This is the right-hand bracket of a toggle lever that lifts a dust collector's drum lid. It holds one end of the pivot, stops the lever and carries the rod's guide. The datum is the pivot's axis and the lever's middle plane.

- The handle is 5 mm thick, on the middle plane, and turns on a 5 mm rivet.
- A 9 mm spacer beside it circles the pivot at 16 mm radius. It must stop 5° past bottom and top dead centre, on the rear side.
- A link swings from 6.6 mm outward.
- The mounting plate's face is 28 mm behind the pivot. Its 6.6 mm holes are 20 mm to the right, 8 mm above and 40 mm below.
- The guide, 18 mm outside, stands under the pivot, 69 to 95 mm down.

The rod pulls with 280 N, and a hand may push 100 N at 115 mm radius against the stop. A left-hand bracket shares both. Make 4,000 a year.

One bent piece can be bearing, stop and mount together. It is laser-cut from 3 mm S235, bent once, and zinc-plated after the guide is welded on.

The cheek stands 2.7 mm from the middle plane. That leaves 0.2 mm beside the handle and 0.9 mm to the link. Its front edge is the stop: 5° past dead centre the crank pin is 16 × sin 5° = 1.4 mm behind the pivot, and the spacer's radius adds 4.5 mm, so the edge lies 5.9 mm back. Only a round ear of 9 mm radius reaches forward to carry the pivot, and the spacer passes it with 2.5 mm to spare.

A 100 N push gives 11.5 N·m, or 11,500/15.9 = 720 N at the stops, 360 N on each bracket. The two screw holes are 48 mm apart and take this bracket's half of the moment as 5,750/48 = 120 N. Below, the cheek runs down beside the guide for 16 mm of weld.

The model, in FreeCAD:

```python
"""Right wing. On the +y side of its lever, about the pivot."""

import math
import FreeCAD as App
import Part
from FreeCAD import Vector

PIVOT_Z = 1082
THROW = 16
OVER_CENTRE = 5
PIN_HOLE = 5.2
SPACER_D = 9
LEVER_T = 3
WING_IN, WING_BACK, WING_TOP, WING_FOOT, WING_OUT, WING_EAR = 2.7, 28, 20, -52, 30, 9
WING_BOLT_Y = 20
WING_BOLT_ZS = (8, -40)
WING_CORNER = 4
WING_BEND = 2 * LEVER_T - WING_BACK  # where its flat ends
GUIDE_D, GUIDE_Z, GUIDE_L = 18, 987, 26
CRANK_PIN = (-THROW * math.sin(math.radians(OVER_CENTRE)), -THROW * math.cos(math.radians(OVER_CENTRE)))
CLEAR = {3: 3.4, 4: 4.5, 5: 5.5, 6: 6.6, 8: 9, 10: 11}
X, Z = Vector(1, 0, 0), Vector(0, 0, 1)


def leg_of(hypotenuse, other):
    return math.sqrt(hypotenuse**2 - other**2)


def wing_outline():
    """The cheek of a wing, flat in xy about the pivot. Its front edge stops the spacer past each dead centre."""
    stop, weld, guide = CRANK_PIN[0] - SPACER_D / 2, -leg_of(GUIDE_D / 2, WING_IN), GUIDE_Z + GUIDE_L - PIVOT_Z
    # the ear runs into the front edge through a fillet above and below, centred on (x, y) and (x, -y)
    r = LEVER_T / 2
    x = stop + r
    y = leg_of(WING_EAR + r, x)
    angle = math.degrees(math.atan2(y, x))
    points = [(stop, y), (stop, WING_TOP), (WING_BEND, WING_TOP), (WING_BEND, WING_FOOT - 2 * LEVER_T), (weld - 5, guide - 16), (weld, guide - 16), (weld, guide + 1), (stop, guide + 6), (stop, -y)]
    edges = Part.makePolygon([Vector(px, py, 0) for px, py in points]).Edges
    edges.append(Part.makeCircle(r, Vector(x, -y, 0), Z, 180 - angle, 180))
    edges.append(Part.makeCircle(WING_EAR, Vector(0, 0, 0), Z, -angle, angle))
    edges.append(Part.makeCircle(r, Vector(x, y, 0), Z, 180, 180 + angle))
    pin_hole = Part.Wire([Part.makeCircle(PIN_HOLE / 2)])
    return Part.makeFace([Part.Wire(edges), pin_hole], "Part::FaceMakerBullseye")


cheek = wing_outline()
cheek.Placement = App.Placement(Vector(0, WING_IN, 0), App.Rotation(X, 90))
wing = cheek.extrude(Vector(0, LEVER_T, 0))

# the bend and the flange behind it
bend = Vector(WING_BEND, WING_IN + 2 * LEVER_T, WING_FOOT)
flange = Part.makePolygon([
    Vector(-WING_BACK, bend.y, WING_FOOT),
    Vector(-WING_BACK, WING_OUT, WING_FOOT),
    Vector(-WING_BACK + LEVER_T, WING_OUT, WING_FOOT),
    Vector(-WING_BACK + LEVER_T, bend.y, WING_FOOT),
]).Edges
flange.append(Part.makeCircle(LEVER_T, bend, Z, 180, 270))
flange.append(Part.makeLine(Vector(WING_BEND, WING_IN + LEVER_T, WING_FOOT), Vector(WING_BEND, WING_IN, WING_FOOT)))
flange.append(Part.makeCircle(2 * LEVER_T, bend, Z, 180, 270))
flange = Part.Face(Part.Wire(flange)).extrude(Vector(0, 0, WING_TOP - WING_FOOT))
wing = wing.fuse(flange).removeSplitter()

corners = [e for e in wing.Edges if e.CenterOfMass.y > WING_OUT - 0.01 and e.Length < WING_CORNER]
wing = wing.makeFillet(WING_CORNER, corners)

for z in WING_BOLT_ZS:
    wing = wing.cut(Part.makeCylinder(CLEAR[6] / 2, WING_BACK, Vector(-WING_BACK, WING_BOLT_Y, z), X))

result = wing
Part.show(result)
```
